A 28 mm steel post slides inside a square tube to set a handle's height. A collar on the post must carry the key that stops it turning, and end its rise.

Datum: the key's middle, on the post's axis.
- The key is 8 mm wide and 22 high. It enters from the rear, through the collar into the post, and passes up to 75 N m.
- A plastic shoe 13.9 mm wide lies against the collar's rear, 20.6 mm from the axis, from −20 to +27 mm. An M4 screw at −15.5 holds it.
- A lead guide 7.6 mm wide and 10 high passes through to the post, centred at +19.
- An M8 dog-point screw from the front, at 0, enters a hole in the post.
- The tube is 42.8 mm square inside, and the collar must not rub on it.
- The rise must end after 105 mm, against a housing whose underside is at +133.
- Volume: 150 a year.

The stop fixes the top face: 133 − 105 = +28 mm. From there the block runs down to −20, so the shoe is backed over its whole length.

It is 40 mm wide and reaches 19.5 mm in front of the axis and 20.6 behind. That leaves 1.4 mm to the tube at each side, 1.9 in front and 0.8 at the rear, so only the shoe ever touches the tube. The bore is 28.05 mm, a close sliding fit on the post.

One opening in the rear wall serves both key and lead guide. It is 8 mm wide and runs from −11 to +24.2 mm, which saves a second pocket and the thin web between them. The rear wall is 6.6 mm thick, so it supports the key right up to the shoe. The front wall's 5.5 mm holds the M8 thread.

6061 is strong enough for that and quick to mill; at 150 a year, four set-ups from a block, for top, foot, rear and front, need no special tooling.

CAD program (build123d, mm):

```python
"""Slider. A collar on the post, clear of the square tube. It carries the key and the shoe, and ends the rise.

z runs up the post's axis and y to the rear. The brief's datum, the key's middle, is at z = 323.
In the names, GLIDE is the shoe and SPOUT the lead guide.
"""

import math
from build123d import *

CONSOLE_AT = 578  # a height on the post, used only to place the second lock screw


def tan(degrees):
    return math.tan(math.radians(degrees))


LEAD_IN = 0.8
HOUSING_FRONT = -19.5
HOUSING_R = 3
SLIDER_FOOT, SLIDER_TOP, SLIDER_W, SLIDER_BACK, SLIDER_BORE = 303, 351, 40, 20.6, 28.05
LOCK_D = 8
KEY_AT = 323
KEY_W = 8
KEY_L = 22
GLIDE_SCREW_AT = 307.5
SPOUT_AT = 342
SPOUT = (10, 7.6)
SPOUT_PLAY = 0.2
SPOUT_R = 2.5
HEAD_LOCK_Z = 21  # the second lock screw, above CONSOLE_AT; it isn't in this part
Y = Vector(0, 1, 0)
Z = Vector(0, 0, 1)


def pin(at, way, d, length, draft=0):
    """A round pin from a point; it narrows by its draft."""
    plane = Plane(at, z_dir=way)
    if draft:
        return Solid.make_cone(d / 2, d / 2 - length * tan(draft), length, plane)
    return Solid.make_cylinder(d / 2, length, plane)


def turned(profile):
    """A round body from its half section (radius, z)."""
    with BuildPart() as part:
        with BuildSketch(Plane.XZ):
            Polygon(*profile, align=None)
        revolve(axis=Axis.Z)
    return part.part


def rear_slot(y, ends, width, radius=None):
    """A slot along the post between two ends, in a face that looks to the rear; without a radius its ends are round."""
    with BuildSketch(Plane((0, y, sum(ends) / 2), x_dir=Z, z_dir=Y)) as slot:
        if radius:
            RectangleRounded(ends[1] - ends[0], width, radius)
        else:
            SlotOverall(ends[1] - ends[0], width)
    return slot.sketch


KEY_ENDS, SPOUT_ENDS = (KEY_AT - KEY_L / 2, KEY_AT + KEY_L / 2), (SPOUT_AT - SPOUT[0] / 2, SPOUT_AT + SPOUT[0] / 2)
LOCKS = [(Z * KEY_AT, -Y), (Z * (CONSOLE_AT + HEAD_LOCK_Z), Y)]  # two lock screws, of which the first is the slider's: a point on the post's axis, and the side


def slide_outline(width, back, z=0):
    """The outline of a housing or of the slider."""
    with BuildSketch(Plane((0, (HOUSING_FRONT + back) / 2, z))) as outline:
        RectangleRounded(width, back - HOUSING_FRONT, HOUSING_R)
    return outline.sketch


def slider_keyway():
    return rear_slot(0, (KEY_ENDS[0], SPOUT_ENDS[1] + SPOUT_PLAY), KEY_W, SPOUT_R)


bore = SLIDER_BORE / 2
with BuildPart() as part:
    extrude(slide_outline(SLIDER_W, SLIDER_BACK, SLIDER_FOOT), amount=SLIDER_TOP - SLIDER_FOOT, dir=Z)
    chamfer(part.edges().group_by(Axis.Z)[0], LEAD_IN)
    add(turned([(0, SLIDER_FOOT), (bore, SLIDER_FOOT), (bore, SLIDER_TOP - LEAD_IN), (bore + LEAD_IN, SLIDER_TOP), (0, SLIDER_TOP)]), mode=Mode.SUBTRACT)
    extrude(slider_keyway(), amount=SLIDER_W, dir=Y, mode=Mode.SUBTRACT)
    add(pin(*LOCKS[0], LOCK_D, SLIDER_W), mode=Mode.SUBTRACT)
    add(pin(Z * GLIDE_SCREW_AT, Y, 4, SLIDER_W), mode=Mode.SUBTRACT)

result = part.part
```
